The coupling at the foot of a robot's lift turns in the open under its bearing block, where fingers and loose leads could reach it. Both need a cover. Heights are from the base plate; the datum is the lift screw's axis, y backward.

- To be covered: a block 76 mm wide and 40 mm deep, with screw heads up to 75 mm high.
- The screw rises through the top. Its nut, 35.8 mm in diameter, is already on it when the cover goes on from above.
- The base plate has M4 threads at x = ±59, y = 0.
- Two guide-rod feet stand behind, with their faces at y = 25.
- At its lowest the lift's tube comes down over the screw to 102 mm, and its carriage, behind the cover with its face at y = 25, to 64 mm. Both rise 300 mm from there.
- The column's top block is fitted after the cover, 448 mm up, and reaches forward to y = 19.
- No load but a careless hand. Clean indoor air. One a year.

I need a deep, thin-walled box with a round hole in its roof, once. Folded sheet would leave open corners to close, so it is printed in nylon powder, which needs no supports under the roof.

The room behind sets the depth. The rod feet and the carriage's face stand at 25 mm and the block reaches 20, so the cover's outside lies at 24 and its 2.4 mm wall leaves 1.6 mm to the block. It is 104 mm wide and 82 high. That leaves 4.6 mm over the screw heads inside and 20 mm under the lift's tube at its lowest. The carriage passes the back wall with 1 mm to spare.

The hole in the roof is 37.8 mm, so the cover drops over the nut with 1 mm all round. It doesn't come off again while the column stands, as the top block reaches 5 mm into its way. To get at the coupling, run the lift to its top, prop it there and slide the cover up the screw; the tube leaves it 320 mm. Two feet, 4 mm thick, carry the M4 screws outside the walls, where a key reaches them from above. The upper edges are rounded to 4 mm.

The part in CadQuery (millimetres):

```python
"""Drive cover."""

import cadquery as cq

CLEAR = {2: 2.4, 2.5: 2.9, 3: 3.4, 4: 4.5, 5: 5.5, 6: 6.6, 8: 9}  # ISO 273 medium

COVER, COVER_WALL, COVER_SCREW_X = (104, 48, 82), 2.4, 59
NUT_D = 35.8


def oblong(x, y, height, radius):
    """A block that stands on the XY plane, centred, with rounded upright edges."""
    return (
        cq.Workplane("XY")
        .box(x, y, height, centered=(True, True, False))
        .edges("|Z")
        .fillet(radius)
    )


w, d, h = COVER
cover = (
    oblong(w, d, h, 6)
    .edges(">Z")
    .fillet(4)
    .union(oblong(2 * (COVER_SCREW_X + 7), 18, 4, 4))
    .cut(oblong(w - 2 * COVER_WALL, d - 2 * COVER_WALL, h - COVER_WALL, 4))
    .cut(cq.Workplane("XY").circle((NUT_D + 2) / 2).extrude(h))
    .cut(
        cq.Workplane("XY")
        .pushPoints([(-COVER_SCREW_X, 0), (COVER_SCREW_X, 0)])
        .circle(CLEAR[4] / 2)
        .extrude(4)
    )
)

result = cover
```
